Background: a small sensor housing rides on a moving air cylinder, and its cable hangs from the underside. The lower end needs a removable closure that also holds the cable's gland.

Requirements, from the middle of the opening:

- Close a rectangular tube, 80 × 60 mm outside, 2 mm wall, 1 mm corner radius.
- Fix to two M3 threads in the edge of an inner plate, at x = ±28, y = -2. The screws are 8 mm long and the threads are 7 mm deep.
- Hold an M12 × 1.5 cable gland at x = 0, y = -15. Its thread is 7 mm long and its nut 5 mm high.
- Carry the weight of a 6 mm cable and an occasional tug by hand.
- Dry indoor air. Six a year.

A flat plate is enough, as the inner plate already gives two threads to pull it against the tube. I laser-cut it from 2 mm 5052-H32 sheet, which needs no bending and no tool.

Thickness is set from both sides. The gland has 7 mm of thread and its nut takes 5 mm, so 2 mm is the most that still fills the nut. The same 2 mm leaves 6 mm of each M3 screw in its thread.

The outline follows the tube, 80 × 60 mm with 1 mm corners, so no edge stands out to catch a hose. Two 3.4 mm holes take the screws. The gland's hole is 12.4 mm.

CAD program (CadQuery, mm):

```python
"""Box floor."""

import cadquery as cq

BOX_X = 80
BOX_Y = 60
BOX_CORNER = 1
LID = 2
LID_SCREW_X = 28
M3_CLEAR = 3.4
CHASSIS = 6
CHASSIS_FRONT = 1
CHASSIS_MID = CHASSIS_FRONT - CHASSIS / 2
GLAND_Y = -15
GLAND_HOLE = 12.4


floor = (
    cq.Workplane("XY")
    .rect(BOX_X, BOX_Y)
    .extrude(LID)
    .edges("|Z")
    .fillet(BOX_CORNER)
)

floor = (
    floor.faces(">Z")
    .workplane(origin=(0, 0, LID))
    .pushPoints([(LID_SCREW_X, CHASSIS_MID), (-LID_SCREW_X, CHASSIS_MID)])
    .hole(M3_CLEAR)
)

floor = (
    floor.faces(">Z")
    .workplane(origin=(0, 0, LID))
    .pushPoints([(0, GLAND_Y)])
    .hole(GLAND_HOLE)
)

result = floor
```
